- Seals the foot of a plasma hood to a flat aluminium plate, so that air carrying ozone leaves only through the hood's catalyst.
- Datum: the tower's axis on the plate's top.
- Hood foot: a wall 2.5 mm thick. Its inner outline has corners at (60, ±106) and (129, ±106), rounded by 10, and at (159, ±40), rounded by 60.
- Four bosses under the hood, 9 mm across, at (50, 0), (169, 0) and (96, ±116), hold its foot 2.8 mm above the plate.
- The plate's air window runs from x = 63 out to a radius of 156 mm about the axis, between y = -87 and y = 87, and the seal must not hang into it.
- Two tube holders stand on the plate inside the hood. Their feet, 48 x 16 mm and 3 mm high, are centred at (100, ±96), with the long side along x.
- Slight fan pressure, room temperature, constant ozone.
- The hood comes off for service.
- 2,000 a year.

Ozone cracks many rubbers, so the foam is closed-cell EPDM, which resists it and does not let air through.

The bosses fix the gap at 2.8 mm. A sheet of 4 mm is then squeezed by 30%: enough to follow small errors in the moulded foot, without a force that would bow the hood between its four screws.

The ring is 6 mm wide and centred on the 2.5 mm wall, so 1.75 mm of foam lies free on either side of the wall. Inside, the band ends at x = 61.75 and x = 157.25, which leaves 1.25 mm to the window's edge on both sides. Outside, it passes the bosses with the same 1.25 mm, and that is how far the foot may sit off: beyond it, a boss would stand on the foam and hold the foot up. At y = ±104.25 the band passes the tube holders' feet by only 0.25 mm. If it touches one, just the free foam inside the wall gives way.

It is cut in one piece on a steel-rule die, so there is no joint to leak. Glued to the plate, it stays in place when the hood is lifted off.

The model, in build123d:

```python
"""Hood seal, not yet squeezed. Heights count from the floor: the plate's top is at z = 900."""

import math
from build123d import *

CUT = Mode.SUBTRACT
DECK_T = 4
TOWER_T = DECK_T
TOP_Z = 896
TOP_TOP = TOP_Z + TOWER_T
DUCT_SEAL_W = 6
DUCT_SEAL_T = 4
HOOD_PLAN = ((60, 106, 10), (129, 106, 10), (159, 40, 60))
HOOD_WALL = 2.5


def level(z):
    return Plane.XY.offset(z)


def outline(points, plane=Plane.XY):
    """A closed sketch through points; a third number rounds that corner."""
    corners = []
    for k, point in enumerate(points):
        p = Vector(*point[:2])
        if len(point) < 3 or point[2] <= 0:
            corners.append([p])
            continue
        a, b = ((Vector(*q[:2]) - p).normalized() for q in (points[k - 1], points[(k + 1) % len(points)]))
        half = math.acos(a.dot(b)) / 2
        reach = point[2] / math.tan(half)
        corners.append([p + a * reach, p + (a + b).normalized() * (point[2] / math.sin(half) - point[2]), p + b * reach])
    edges = []
    for corner, following in zip(corners, corners[1:] + corners[:1]):
        if len(corner) == 3:
            edges.append(Edge.make_three_point_arc(*corner))
        edges.append(Edge.make_line(corner[-1], following[0]))
    return plane * Face(Wire(edges))


def inset(line, by, level_ends=False):
    """The line moved to its left; with level_ends, its ends keep their heights."""
    points = [Vector(*p[:2]) for p in line]
    ways = [(b - a).normalized() for a, b in zip(points, points[1:])]
    moved = []
    for k, p in enumerate(points):
        a, b = ways[max(k - 1, 0)], ways[min(k, len(ways) - 1)]
        q = p + Vector(-a.Y - b.Y, a.X + b.X) * (by / (1 + a.dot(b)))
        if level_ends and k in (0, len(ways)) and abs(a.Y) > 0.5:
            q += a * ((p.Y - q.Y) / a.Y)
        moved.append((q.X, q.Y, line[k][2] - by * math.copysign(1, a.cross(b).Z)) if len(line[k]) > 2 else (q.X, q.Y))
    return moved


def hood_plan(grow):
    """The inside of the right plasma hood at its foot, grown by so much."""
    corners = [*[(x, -y, r) for x, y, r in HOOD_PLAN], *HOOD_PLAN[::-1]]
    return inset([corners[-1], *corners, corners[0]], -grow)[1:-1]


def hood_section(grow, z):
    return outline(hood_plan(grow), level(z))


def hood_ring(inner, outer, z, height):
    with BuildPart() as part:
        extrude(hood_section(outer, z), height)
        extrude(hood_section(inner, z), height, mode=CUT)
    return part.part


HOOD_SEAL = ((HOOD_WALL - DUCT_SEAL_W) / 2, (HOOD_WALL + DUCT_SEAL_W) / 2)

result = hood_ring(*HOOD_SEAL, TOP_TOP, DUCT_SEAL_T)
```
